This flap hangs in front of a pump's outlet on a pool cleaner. The jet must push it open; when the pump rests, it must close the outlet, helped by suction from inside.

Measured from the hinge axis and the flap's middle:
- the wall lies 3 mm behind the axis and leans back 5°;
- the grille in it is 52 mm wide, from 7 to 34 mm below the axis;
- two hooks, open at the top with seats 2.8 mm wide, stand 8.4 to 13.4 mm to either side and reach about 4 mm from the axis;
- inboard of each hook, from 6.6 mm out, a nib on the wall reaches to 0.85 mm from the axis, 1.15 mm above it;
- the recess is 84 mm wide, and its floor is 49 mm down.

It swings 80° and stops there. It goes in by hand without tools or loose parts. Pool water and sun; 100,000 a year.

Hooks that are open at the top suggest pegs moulded on the flap. Two lugs outside the hooks carry pegs of 2.6 mm that point inward and end under the nibs. Each nib overlaps its peg by 0.45 mm, so the flap clicks in and can't float out.

The plate is 3 mm thick, so its back lies flat on the wall. It is 35.5 mm tall, 62 mm wide at the top and 74 mm at the bottom, and covers the grille by about 4 mm at its edges, 3 mm at the top corners and 2 mm at the hooks. Around the hooks it is cut away to a radius of 5.7 mm so that it can turn.

I mould it in ABS, which fades in the sun but is only just heavier than water: 7 cm³ weigh about 0.35 g there. The jet lifts that easily, but the suction does the real sealing. A flat on each lug's heel meets the wall at 80° and stops the swing.

The model, in build123d:

```python
"""Outlet flap. The hinge is the x axis; the wall lies at z = -FLAP_T."""

import math
from build123d import *

FLAP_Z, FLAP_HALF, FLAP_T, FLAP_R, FLAP_SWING = (112.5, 148), (37, 31), 3, 9.5, 80
HINGE_Z, PEG_D = 151, 2.6
HOOK_X = (8.4, 13.4)
LUG_X = (13.7, 17.8)
NIB_X = 6.6


def polar(r, degrees, z=0):
    return Vector(r * math.cos(math.radians(degrees)), r * math.sin(math.radians(degrees)), z)


def rod(d, a, b):
    a, b = Vector(a), Vector(b)
    return Solid.make_cylinder(d / 2, (b - a).length, Plane(a, z_dir=b - a))


def prism(face, x0, x1):
    """A face in the YZ plane, drawn out from x0 to x1."""
    return Solid.extrude(face.translate((x0, 0, 0)), (x1 - x0, 0, 0))


def yz(points, radii=()):
    return rounded([(0, y, z) for y, z in points], radii)


def rounded(points, radii):
    """A polygon with a radius at each corner."""
    face = Face(Wire.make_polygon(points))
    for point, r in zip(points, radii):
        if r:
            face = face.fillet_2d(r, [face.vertices().sort_by_distance(Vector(point))[0]])
    return face


def sides(shape):
    return [shape, shape.mirror(Plane.YZ)]


bottom, top = (z - HINGE_Z for z in FLAP_Z)
heel = [polar(FLAP_T, FLAP_SWING - 90), polar(1, FLAP_SWING)]  # the lugs' flat that meets the wall when it is open
corner = heel[0] + heel[1] * ((2.2 - heel[0].Y) / heel[1].Y)
with BuildPart() as flap:
    with BuildSketch(Plane.XY.offset(-FLAP_T)) as plate:
        Polygon((-FLAP_HALF[0], bottom), (FLAP_HALF[0], bottom), (FLAP_HALF[1], top), (-FLAP_HALF[1], top), align=None)
        fillet(plate.vertices(), FLAP_R)
    extrude(amount=FLAP_T)
    fillet(flap.faces().sort_by(Axis.Z)[-1].edges(), 2)
    lug = yz([(-7.5, -1), (-5, 2.2), (corner.X, corner.Y), (heel[0].X, heel[0].Y), (2.2, -1.9), (0.6, -2.8), (-7.5, -2.8)], (0, 1, 0.4))
    add(sides(prism(lug, *LUG_X)))
    add(sides(rod(11.4, (HOOK_X[0] - 0.4, 0, 0), (LUG_X[0], 0, 0))), mode=Mode.SUBTRACT)
    add(sides(rod(PEG_D, (NIB_X, 0, 0), (LUG_X[0] + 1, 0, 0))))

result = flap.part
```
